Design the main body of an operator's box that stands on a tube at eye level. It carries a touch panel with a 197 x 143 mm cut-out, a 215 x 161 mm frame and 30 mm of depth, and below it two 22 mm push buttons in 22.5 mm holes, whose contact blocks reach 44 mm behind the front. Underneath, a 70 mm round clamp flange fastens with four M4 screws on a 38 mm square, around a 32 mm cable hole. Two flat sides will close the ends, and a removable rear cover fastens with M4 screws at 190 x 216 mm. Keep the box within 280 mm in width and height and 170 mm in depth. The stop button may be struck with 100 N. Thirty a year, in a dusty hall.

Front, top and bottom come from one strip of steel, so the only long seams are at the two sides. I laser-cut 1.5 mm DC01 with all its openings and bend it round. The two 22 mm rear lips go first, while the press brake can still reach them.

The strip is 233 mm wide, so two 1.5 mm sides make the box 236 mm. The front is 241 mm high. Its upper 184 mm is flat for the 161 mm panel frame, and below a slight crease the chin holds both buttons, 138 mm apart.

The floor ends 132 mm behind the front. The clamp's flange sits with its centre 70 mm from the front, fully on the sheet. The rear leans forward by 9 degrees and the chin is set back by 7.

The lips have holes for press-in M4 nuts, because 1.5 mm of steel is too thin to tap. They also stiffen the rear opening.

The part in FreeCAD (millimetres):

```python
"""Screen shell."""

import math
import FreeCAD as App
import Part
from FreeCAD import Vector

O = Vector(0, 0, 0)
RIGHT, BACK, UP = Vector(1, 0, 0), Vector(0, 1, 0), Vector(0, 0, 1)
LEFT, FRONT, DOWN = -RIGHT, -BACK, -UP
CLEARANCE = {3: 3.4, 4: 4.5, 5: 5.5, 6: 6.6, 8: 9}


class Screws:
    """One screwed joint. mouths: where the screws enter the tapped piece; grip: from there back to under the head."""

    def __init__(self, m, way, grip, mouths):
        self.m = m
        self.way = way
        self.grip = grip
        self.mouths = mouths


def square(u, v, z=0):
    return [(a, b, z) for a in (-u / 2, u / 2) for b in (-v / 2, v / 2)]


SCREEN_W = 236
SCREEN_H = 241
SCREEN_T = 1.5
SCREEN_DEPTH, SCREEN_CREASE, CHIN_ANGLE, BACK_ANGLE, SCREEN_LIP = 132, 57, 7, 9, 22
CHIN_TURN, BACK_TURN = App.Rotation(RIGHT, CHIN_ANGLE), App.Rotation(RIGHT, BACK_ANGLE)
CHIN_WAY, BACK_WAY = CHIN_TURN.multVec(UP), BACK_TURN.multVec(UP)
SCREEN_BACK_L = SCREEN_H / BACK_WAY.z
CHIN_FOOT = BACK * (SCREEN_CREASE * math.tan(math.radians(CHIN_ANGLE)))
SCREEN_PATH = [
    BACK * SCREEN_DEPTH + BACK_WAY * (SCREEN_BACK_L - SCREEN_LIP),
    BACK * SCREEN_DEPTH + BACK_WAY * SCREEN_BACK_L,
    UP * SCREEN_H,
    UP * SCREEN_CREASE,
    CHIN_FOOT,
    BACK * SCREEN_DEPTH,
    BACK * SCREEN_DEPTH + BACK_WAY * SCREEN_LIP,
]
SCREEN_BACK = App.Placement(
    BACK * SCREEN_DEPTH + BACK_WAY * (SCREEN_BACK_L / 2),
    App.Rotation(LEFT, BACK_WAY, BACK_TURN.multVec(BACK), "ZXY"),
)
SCREEN_COVER_HOLES = square(190, SCREEN_BACK_L - 28)
SCREEN_COVER_SCREWS = Screws(4, BACK_TURN.multVec(FRONT), SCREEN_T, [SCREEN_BACK.multVec(Vector(*p)) for p in SCREEN_COVER_HOLES])
PANEL_CUTOUT = (197, 143)
PANEL_Z = 150
BUTTON_HOLE, BUTTON_WAY = 22.5, CHIN_TURN.multVec(FRONT)  # IEC 60947-5-1 D22
BUTTONS_AT = [CHIN_FOOT + CHIN_WAY * 30 + RIGHT * x for x in (-69, 69)]
SWIVEL_Y = 70
SWIVEL_HOLES = 38
CONDUIT_HOLE = 32
SCREEN_SCREWS = Screws(4, UP, 10 + SCREEN_T, [Vector(x, y + SWIVEL_Y, SCREEN_T) for x, y, _ in square(SWIVEL_HOLES, SWIVEL_HOLES)])
CLINCH_HOLE = 5.4


def hole(d, depth, at=O, way=DOWN):
    return Part.makeCylinder(d / 2, depth, at, way)


def outline(corners):
    """A face through corners (point, radius); radius 0 leaves the corner sharp."""
    bends = []
    for i, (p, radius) in enumerate(corners):
        if not radius:
            bends.append((p,))
            continue
        a = (corners[i - 1][0] - p).normalize()
        b = (corners[(i + 1) % len(corners)][0] - p).normalize()
        half = a.getAngle(b) / 2
        reach = radius / math.tan(half)
        middle = p + (a + b).normalize() * (radius / math.sin(half) - radius)
        bends.append((p + a * reach, middle, p + b * reach))
    edges = []
    for bend, following in zip(bends, bends[1:] + bends[:1]):
        if len(bend) == 3:
            edges.append(Part.Arc(*bend).toShape())
        edges.append(Part.LineSegment(bend[-1], following[0]).toShape())
    return Part.Face(Part.Wire(edges))


def folded(path, t, width):
    """Sheet that lies left of the path; the inner radius at each corner is one thickness."""
    ways = [(b - a).normalize() for a, b in zip(path, path[1:])]
    near, far = [], []
    for p, before, after in zip(path, ways[:1] + ways, ways + ways[-1:]):
        q = p + RIGHT.cross(before + after) * (t / (1 + before.dot(after)))
        bent = before.cross(after).x > 1e-6
        near.append((p, 2 * t if bent else 0))
        far.append((q, t if bent else 0))
    sheet = outline(near + far[::-1]).extrude(RIGHT * width)
    return sheet.translated(LEFT * (width / 2))


def pass_holes(screws):
    """Clearance holes."""
    return [hole(CLEARANCE[screws.m], screws.grip, mouth - screws.way * screws.grip, screws.way) for mouth in screws.mouths]


inside = SCREEN_W - 2 * SCREEN_T
shell = folded(SCREEN_PATH, SCREEN_T, inside)
cuts = [
    Part.makeBox(
        PANEL_CUTOUT[0], 4 * SCREEN_T, PANEL_CUTOUT[1],
        Vector(-PANEL_CUTOUT[0] / 2, -2 * SCREEN_T, PANEL_Z - PANEL_CUTOUT[1] / 2),
    )
]
for p in BUTTONS_AT:
    cuts.append(hole(BUTTON_HOLE, 3 * SCREEN_T, p + BUTTON_WAY * SCREEN_T, -BUTTON_WAY))
cuts.append(hole(CONDUIT_HOLE, SCREEN_T, BACK * SWIVEL_Y, UP))
cuts += pass_holes(SCREEN_SCREWS)
for p in SCREEN_COVER_SCREWS.mouths:
    cuts.append(hole(CLINCH_HOLE, 3 * SCREEN_T, p - SCREEN_COVER_SCREWS.way, SCREEN_COVER_SCREWS.way))

result = shell.cut(cuts)
Part.show(result)
```
